Two ball bearings in a robot's wrist must be kept from moving back out of their bore. The nearest fixed face is some way behind them.

Datum: that fixed face, a flat ring from Ø48 outward; distances run toward the bearings.

- The bearings are 25 × 62 × 17. The outer ring of the first begins at 40.5, give or take what the castings vary.
- Their housing bore, Ø62, begins at 27. Before that there is open space.
- A shaft of Ø28 turns in the middle, with a Ø35 ring on it just behind the bearings.
- Thrust: up to 550 N. Only the outer ring may be touched.
- End play of the outer rings must stay within a few hundredths of a millimetre.
- Surroundings: grease. Need: 150 a year.

A loose distance tube does this with no thread, groove or extra screw in the housing. It is turned from S235 tube, since 550 N on 800 mm² of section is nothing and the part neither moves nor wears.

Outside it is 61.9, so the last 13.5 mm slide into the Ø62 bore and centre it. The 53 mm bore leaves a wall of 4.45 mm that presses on the outer ring alone and stands 9 mm clear of the turning Ø35 ring.

Length is what matters. It is nominally 40.48, which leaves 0.02 mm of play. Castings vary by more than that, so each sleeve is faced to the depth measured in its own wrist. Both ends have the same 0.5 chamfer outside, so it can go in either way round.

The part in build123d (millimetres):

```python
"""Bearing sleeve."""

import math
from typing import NamedTuple
from build123d import *

FOREARM = 913
LEAD_IN = 0.5
BEARINGS = {"6001": (12, 28, 8), "6003": (17, 35, 10), "NU1005": (25, 47, 12), "6305": (25, 62, 17), "6810": (50, 65, 7), "6907": (35, 55, 10), "6908": (40, 62, 12)}
SLIP = 0.04
SHIM_T = 0.5


class Key(NamedTuple):
    """A parallel key, DIN 6885 A, and how deep it sits in its shaft."""
    width: float
    height: float
    length: float
    sunk: float

    def top(self, shaft):
        return shaft / 2 - self.sunk + self.height


FLAT_KEY = Key(6, 4, 16, 2.5)


class Mitre(NamedTuple):
    """A straight mitre gear: front and back are measured from its apex."""
    module: float
    teeth: int
    face: float
    shaft: float
    front: float
    back: float
    hub: float
    key: Key
    press: float = 0


J5_TUBE_END = 25
ADAPTER_FRONT = 769
LARGE_MITRE = Mitre(2, 26, 9, J5_TUBE_END, 25, 39, 38, FLAT_KEY)
HOLLOW_MITRE = LARGE_MITRE._replace(back=62, hub=40)  # the gear on the turning shaft, just beyond the two bearings


def broken(points):
    """A closed outline with its chamfers worked in: a third number above zero is the chamfer at that corner."""
    out = []
    for before, point, after in zip([points[-1], *points], points, [*points[1:], points[0]]):
        size = point[2] if len(point) > 2 else 0
        for other in (before, after) if size > 0 else (point,):
            share = size / math.dist(point[:2], other[:2]) if size > 0 else 0
            out.append((point[0] + (other[0] - point[0]) * share, point[1] + (other[1] - point[1]) * share))
    return out


def outline(points, plane):
    """A sketch through corners (u, v); a third number is a chamfer, or a radius if it is below zero."""
    with BuildSketch(plane) as sketch:
        Polygon(*broken(points), align=None)
        for point in points:
            if len(point) > 2 and point[2] < 0:
                fillet(sketch.vertices().sort_by_distance((*point[:2], 0))[0], -point[2])
    return sketch.sketch


def turned(profile, plane=Plane.XY, mode=Mode.ADD):
    """Revolves a profile of (radius, height) about the plane's normal."""
    return revolve(outline(profile, Plane(plane.origin, plane.x_dir, -plane.y_dir)), Axis(plane.origin, plane.z_dir), mode=mode)


J5_BEARING_FRONT = HOLLOW_MITRE.back + SHIM_T
J5_BEARING_X = FOREARM - J5_BEARING_FRONT - 2 * BEARINGS["6305"][2]
ADAPTER_SPIGOT = 7
SPACER_LENGTH = J5_BEARING_X - ADAPTER_FRONT - ADAPTER_SPIGOT - SLIP / 2  # faced to the measured depth
SPACER_PROFILE = [(26.5, 0), (BEARINGS["6305"][1] / 2 - 0.05, 0, LEAD_IN), (BEARINGS["6305"][1] / 2 - 0.05, SPACER_LENGTH, LEAD_IN), (26.5, SPACER_LENGTH)]

with BuildPart() as part:
    turned(SPACER_PROFILE)

result = part.part
```
